A cylinder on a robot's lower arm stands beside the arm, and its rear pin needs a bracket that reaches across. This part is the bracket's foot.

Datum is the pin's axis, along y, with z up from it. The arm's two ribs are 50 mm plates at y = -205 to -155 and -55 to -5, and both end at z = -160. Two upright cheeks, 50 thick and 120 wide, stand at y = -255 to -205 and -5 to 45, with their feet also at z = -160. A third cheek, at y = 185 to 235, hangs clear of the arm. A flat strut, 40 thick and 120 wide, carries it: the strut's outer face falls from (235, -80) to (135, -210) and must join your part there.

The stalled cylinder pushes with 132 kN, half of it on the third cheek. Build quantity is 12 a year.

The cheeks and the strut are all 120 mm wide, so a plain flat bar of that width does the job. I take S355, 120 × 50 mm, sawn to length, with no machining.

It lies under ribs and cheeks, from y = -255 to 135 along its lower edge. The far end is mitred, 25 mm in 50. That closely halves the angle between bar and strut, so both are cut at nearly the same angle.

The strut's share is 66 kN. With the third cheek's middle 165 mm beyond the second cheek's face, the bar is bent by 10.9 kNm. Its section modulus is 120 × 50² / 6 = 50,000 mm³, so the stress is 218 MPa if the cylinder pushes straight down. When the push slants along the arm the bar is twisted as well, and that combined case is still to be tested.

The model, in CadQuery:

```python
"""Bracket beam."""

import cadquery as cq

ARM_Y = -105

RIB_T = 50
RIB_GAP = 100
RIB_OUT = RIB_GAP / 2 + RIB_T
ARM_NEAR = ARM_Y - RIB_OUT
BRACKET_HALF = 60
BEAM_U = -160
BEAM_T = 50
KNEE = 135  # the beam's far end

low = BEAM_U - BEAM_T

result = (
    cq.Workplane("YZ")
    .workplane(offset=-BRACKET_HALF)
    .polyline([(ARM_NEAR - RIB_T, low), (KNEE, low), (KNEE - 25, BEAM_U), (ARM_NEAR - RIB_T, BEAM_U)])
    .close()
    .extrude(2 * BRACKET_HALF)
)
```
